This is the face of a pocket tester: it must let the screen and infrared light through, work as the start key, and keep dust out.

It is stuck down with 0.1 mm grey tape, cut away under the window, key and eye, in a recess of 52×72.5 mm, 0.4 mm deep, corners R1.2. Measure from the recess's centre. A socket of 33×15 mm, corners R1.5, stands through the front at (−15.9, −16.5). The screen's window is 36×29 mm at (0, 14.2). Under the key, at (17.9, −16.5), the case has a 12.5 mm hole. In it a switch cap crowns 0.4 mm above the tape's upper face, and needs 1 N over 0.25 mm. An infrared receiver looks out through a 4 mm hole at (5.6, −16.5).

A press should take no more than 3 N in all. Quantity: 100,000 a year.

One unbroken clear film covers the screen, key and eye with no seam for dust. It is polycarbonate, 0.178 mm thick, embossed and then trimmed to 51.5×72 mm, which leaves 0.25 mm round the edge. With its tape it is 0.278 mm thick, so the edge lies below the recess's rim. The socket's cut-out clears it by 0.25 mm and runs out through the left edge. That gap stays open, so the film doesn't keep dust out round the socket. A closer cut-out wouldn't cure it, as the film ends short of the socket's left end. So I've asked the socket's designer for a strip of soft foam, 0.5 mm thick, round the socket's sides where they pass through the case, to fill the gap of about 0.35 mm there.

The key is an 11 mm disc raised 0.5 mm, which leaves 0.1 mm above the cap, so the film doesn't rest on the switch. The eye is a 3.4 mm dome, 0.4 mm high.

The press decides the film's thickness. Bending 0.254 mm film, the thinnest our own forming takes, 0.35 mm over the 12.5 mm hole needs 16πDw/a² = 1.7 N, and stretching adds to that. With the switch it would come to about 3.3 N, over the limit. So the forming goes to a shop that takes 0.178 mm (0.007 inch) film. Bending then needs 1.7 × (0.178/0.254)³ = 0.6 N, and stretching 0.4 to 1 N, depending on how far the embossed edge gives. With the switch's 1 N I expect 2 to 2.6 N, within the limit and still to be tested.

The model, in CadQuery, is of the film alone:

```python
"""Overlay. One unbroken clear film; the screen's window is a flush area of it with no tape behind."""

import math

import cadquery as cq

RECESS_W = 52
RECESS_L = 72.5
RECESS_R = 1.2
FILM_T, FILM_PLAY = 0.178, 0.25  # 0.007 inch film, thin enough for a light press
ROW_Y = -16.5  # socket, eye and key stand in one row
KEY_X, KEY_D, KEY_H = 17.9, 11, 0.5
EYE_X, EYE_D, EYE_H = 5.6, 3.4, 0.4
SOCKET_X, SOCKET_GAP = -15.9, 0.25
SOCKET_L = 33
SOCKET_W = 15
SOCKET_R = 1.5
OVERLAY = (RECESS_W - 2 * FILM_PLAY, RECESS_L - 2 * FILM_PLAY, RECESS_R - FILM_PLAY)


def blisters():
    """The embossed key, a flat pillow, and the domed eye, through which infrared light passes."""
    key = (
        cq.Workplane("XZ", origin=(KEY_X, ROW_Y, 0))
        .polyline([(0, 0), (KEY_D / 2, 0), (KEY_D / 2 - KEY_H, KEY_H), (0, KEY_H)])
        .close()
        .revolve(360, (0, 0, 0), (0, 1, 0))
    )
    dome_r = ((EYE_D / 2) ** 2 + EYE_H**2) / (2 * EYE_H)
    mid_x = EYE_D / 4
    mid_z = EYE_H - dome_r + math.sqrt(dome_r**2 - mid_x**2)
    eye = (
        cq.Workplane("XZ", origin=(EYE_X, ROW_Y, 0))
        .moveTo(0, EYE_H)
        .threePointArc((mid_x, mid_z), (EYE_D / 2, 0))
        .lineTo(0, 0)
        .close()
        .revolve(360, (0, 0, 0), (0, 1, 0))
    )
    return key.union(eye)


def rounded_film(width, length, radius):
    return cq.Workplane("XY").rect(width, length).extrude(FILM_T).edges("|Z").fillet(radius)


socket = rounded_film(
    SOCKET_L + 2 * SOCKET_GAP, SOCKET_W + 2 * SOCKET_GAP, SOCKET_R + SOCKET_GAP
).translate((SOCKET_X, ROW_Y, 0))

overlay = (
    rounded_film(*OVERLAY)
    .cut(socket)
    .union(blisters().translate((0, 0, FILM_T)))
    .cut(blisters())
)

result = overlay
```
